A ladder's casters are held down by a bracket on a 25.4 mm tube, and this piece, welded to that tube, must latch the bracket on a roller 16 mm in diameter and 11 mm wide. From the tube's axis the latched roller is 135 mm back and 7 mm down, and it swings on a hinge 63 mm back and 148 mm up; the ladder's weight turns the bracket's rear down and puts about 110 N on the roller, which a climber's step moves 9 mm backward to let go. The bracket then swings 33 degrees, rear end down, with the roller riding on this piece; the other way it must stop after 2 degrees against a step's rear edge, 28 mm back and 148 mm up, and it has a pedal whose top lies 4.8 mm above the axis; 2,000 a year.

Latch, track and stop all lie in one plane, so one laser-cut plate does the three jobs: 6.35 mm S355, narrower than the roller.

The notch's face presses on the roller from above. It is undercut by 1 degree, so the force passes 171 x sin 1° = 3 mm to one side of the hinge and draws the roller in. The flat land runs only 2 mm past the roller's centre and ends in a 3 mm round lip. A step's 9 mm then brings the roller nearly clear, and the ladder's weight pushes it out. The price is that a hard knock can do so too.

Above the lip a track of 135 mm radius carries the roller through the whole swing. A finger rises behind the step's rear edge, about 5 mm away, and meets it after 2 degrees. The plate slips over the tube with a 25.65 mm hole, and its lower front edge stands on the pedal and stiffens it.

The part in FreeCAD (millimetres):

```python
"""Notched plate. Origin on the pivot. The notch's root stops the roller; above the lip runs the track on which it rides when parked."""

import FreeCAD as App
import Part
from FreeCAD import Vector
from math import asin, atan2, cos, degrees, radians, sin, tan


def polar(length, angle):
    return Vector(length * cos(radians(angle)), length * sin(radians(angle)), 0)


def heading(way):
    return degrees(atan2(way.y, way.x))


def turned(way, angle):
    return polar(way.Length, heading(way) + angle)


TUBE = 25.4
TUBE_R = 3.2
HALF = TUBE / 2
HEAVY = 6.35
CORNER_R = 3
PLAY = 0.5
STEPS, RISE, SLOPE = 6, 254, 50
RUN = RISE / tan(radians(SLOPE))
TREAD_D = 177.8
PANELS = 3
DECK = Vector((STEPS - 1) * RUN, STEPS * RISE, 0)  # nose of the platform
BACK = DECK.x + PANELS * TREAD_D
POST = Vector(BACK - HALF, DECK.y, 0)  # foot of the rear post
LEG_BOLT = POST - Vector(0, 77, 0)
WHEEL_D = 254
LEAN = 2
LEG_SPAN = (LEG_BOLT.y - WHEEL_D / 2) / cos(radians(LEAN))
AXLE = LEG_BOLT - polar(LEG_SPAN, 90 + LEAN)
HINGE = Vector(213, 240, 0)
LOCK_NOSE = Vector(0, RISE, 0)
LOCK_FLANGE = 38
CROSS = LOCK_NOSE + Vector(HALF, -LOCK_FLANGE - HALF, 0)  # the front cross tube, which stops the pedals' upward swing
CATCH = Vector(285, 85, 0)
ROLLER_D = 16
PIVOT = Vector(150, 92, 0)
PEDAL_T = 9.53
HUB_R = 22
RIB_REACH = 32
NOTCH_HOLD, HOOK_ANGLE, LIP_R = 2, 1, 3  # flat land past the roller's centre, its undercut, and the round after it
FINGER_TIP, FINGER_W = Vector(207, 254, 0), 12
OVERTRAVEL = 2  # the pedals go down until the fingers meet the tread
CASTER_H = 100
TIP = degrees(asin((CASTER_H + PEDAL_T / 2 - PIVOT.y) / (AXLE.x - PIVOT.x)))
STOP_ARM = PIVOT - (CROSS - Vector(HALF - TUBE_R, HALF - TUBE_R, 0))
SWING = TIP - heading(STOP_ARM) - degrees(asin((TUBE_R + PEDAL_T / 2) / STOP_ARM.Length))
NOTCH_UP = polar(1, heading(HINGE - CATCH) - HOOK_ANGLE)
NOTCH_OUT = turned(NOTCH_UP, -90)
NOTCH_SEAT = CATCH - PIVOT + NOTCH_UP * (ROLLER_D / 2)
LIP_CENTRE = NOTCH_SEAT + NOTCH_OUT * NOTCH_HOLD + NOTCH_UP * LIP_R
TRACK_R = LIP_CENTRE.Length + LIP_R

edge, root = NOTCH_SEAT + NOTCH_OUT * NOTCH_HOLD, NOTCH_SEAT - NOTCH_OUT * (ROLLER_D / 2)
lip = polar(TRACK_R, heading(LIP_CENTRE))
crest = turned(lip, SWING + 3)
stop = turned(Vector(LOCK_NOSE.x + TREAD_D, HINGE.y, 0) - PIVOT, -OVERTRAVEL)
tip = FINGER_TIP - PIVOT
toe, heel = [turned(Vector(-reach, PEDAL_T / 2, 0), TIP) for reach in (RIB_REACH, HALF - 3)]

finger_corners = [tip, tip - Vector(FINGER_W, 0, 0)]
notch_corner = root
bore = Part.makeCylinder((TUBE + PLAY / 2) / 2, 2 * HEAVY, Vector(0, 0, -HEAVY))

outline = Part.makePolygon([
    crest, *finger_corners, stop, Vector(stop.x, 2 * HUB_R, 0), toe + Vector(0, 8, 0),
    toe, heel, Vector(0, -HUB_R, 0), root - NOTCH_UP * (ROLLER_D / 2 + 6), root, edge,
])
lip_middle = LIP_CENTRE + polar(LIP_R, (heading(edge - LIP_CENTRE) + heading(LIP_CENTRE)) / 2)
lip_round = Part.Arc(edge, lip_middle, lip).toShape()
track = Part.Arc(lip, turned(lip, (SWING + 3) / 2), crest).toShape()

face = Part.Face(Part.Wire(outline.Edges + [lip_round, track]))
plate = face.translated(Vector(0, 0, -HEAVY / 2)).extrude(Vector(0, 0, HEAVY))
corners = [
    e for e in plate.Edges
    if any(e.CenterOfMass.distanceToPoint(c) < 0.001 for c in finger_corners + [notch_corner])
]
result = plate.makeFillet(CORNER_R, corners).cut(bore)
Part.show(result)
```
